A robot's nylon wheel hub is held to its motor by bolts that clamp metal sleeves only, so something soft has to press the hub outward against its backing plate and stop it rattling. The room for it is a ring-shaped groove in the hub, 35.4 mm inside and 48 mm outside, closed at a depth of 1.7 mm by the motor's flat face, which is 44.4 mm across. It must stay in the groove by itself while the wheel is off, keep pushing as the nylon settles, and stand traces of bearing grease. Forty are used each year.

A flat rubber ring does this, 44 mm outside, 35 mm inside and 2 mm thick.

The groove leaves 1.7 mm, so the ring is squeezed by 0.3 mm, or 15 %. That gives a steady push with some travel left as the nylon settles. Rubber keeps its volume, so it needs room to spread: squeezed, it takes about 657 mm² of the groove's 825 mm².

The bore is 0.4 mm smaller than the groove's inner wall. The ring is stretched on and stays there without glue when the wheel comes off.

NBR stands the grease. At about 50 Shore A it is soft enough for the bolts to close. Laser cutting from 2 mm sheet needs no tool for forty rings.

The model, in build123d:

```python
"""Damping ring."""

from build123d import *

DAMPER_OD = 44
DAMPER_ID = 35
DAMPER_T = 2
LOW = (Align.CENTER, Align.CENTER, Align.MIN)
CUT = Mode.SUBTRACT


def rounds(d, span, places=((0, 0),), mode=Mode.ADD, along="Z"):
    """Bosses or holes along an axis, over a span, at places on the other two axes."""
    middle = sum(span) / 2
    centres = [{"X": (middle, a, b), "Y": (a, middle, b), "Z": (a, b, middle)}[along] for a, b in places]
    with Locations(*centres):
        Cylinder(d / 2, abs(span[1] - span[0]), rotation={"X": (0, 90, 0), "Y": (90, 0, 0), "Z": (0, 0, 0)}[along], mode=mode)


with BuildPart() as ring:
    Cylinder(DAMPER_OD / 2, DAMPER_T, align=LOW)
    rounds(DAMPER_ID, (0, DAMPER_T), mode=CUT)

result = ring.part
```
